The pocket cornet is sold with its own mouthpiece, one each, 600 a year. Players expect the round, mellow sound of a cornet and a cup opening of 16 to 17 mm.

It plugs by hand into a socket on the instrument. Taking the socket's mouth as datum: the bore there is 9.53 mm, narrows by 1:20 on diameter for 22.6 mm, and goes on at 8.4 mm. The rim should stand 37 mm in front of the datum, because the tuning is worked out for that. It must hold by itself, seal at 0.1 bar and come out with a twist.

The tip must be the standard 8.5 mm, so that it also fits other cornets. The rim rests on the player's lips for hours, wet and warm, and the piece gets dropped into bags.

An 8.5 mm tip wedges when it is about 21 mm deep, so the length is 37 + 21 = 58 mm. The outside taper is 1:20 over 28 mm, and the 7 mm left showing allows for wear and for other sockets.

For the cornet sound the cup is a deep bowl, 16.4 mm wide just under the rim and running down to the throat at 18.4 mm. The throat is 3.7 mm wide and 9.6 mm long. Behind it the backbore opens to 7.6 mm at the tip, close to the 8.4 mm bore it feeds. That leaves a 0.45 mm wall at the tip, the part most easily dented.

The rim is 25 mm across and rounded on both sides. I turn the whole piece from C360 bar, with a bead round the waist, and plate it with 15 microns of silver to keep the lips off the leaded brass.

CAD program (CadQuery, mm):

```python
"""Mouthpiece: z runs from the rim to the tip, and the socket's mouth comes at z = 37."""

import cadquery as cq

MOUTHPIECE_L = 58
TIP_D = 8.5
THROAT = 3.7
TIP_R = TIP_D / 2

# the deep cornet cup and the backbore are tuned to the instrument's bore
result = (
    cq.Workplane("XZ")
    # outside, from the rim to the tip
    .moveTo(10.4, 0)
    .radiusArc((12.5, 2.1), -2.1)
    .radiusArc((12.1, 3), -1.2)
    .radiusArc((9.3, 4.4), 5)
    .lineTo(7.4, 12.4)
    .radiusArc((5.7, 14), -2)
    .lineTo(5.7, 14.8)
    .radiusArc((4.6, 16.8), 2)
    .lineTo(4.6, 17.6)
    .radiusArc((5.4, 19.2), 2)
    .radiusArc((5.4, 21.6), -1.6)
    .radiusArc((4.4, 23.4), 2.2)
    .lineTo(4.4, 24)
    .lineTo(4.95, 24.8)
    .lineTo(4.95, MOUTHPIECE_L - 28)
    .lineTo(TIP_R, MOUTHPIECE_L)
    # inside, back through the backbore and the throat to the cup
    .lineTo(3.8, MOUTHPIECE_L)
    .lineTo(2.5, 37.2)
    .lineTo(2.2, 37)
    .lineTo(2.2, 28.2)
    .lineTo(THROAT / 2, 28)
    .lineTo(THROAT / 2, 18.4)
    .lineTo(2.5, 18)
    .radiusArc((4.6, 14), -14)
    .radiusArc((8.2, 1.2), 24)
    .radiusArc((9.4, 0), -1.2)
    .close()
    .revolve(360, (0, 0), (0, 1))
)
```
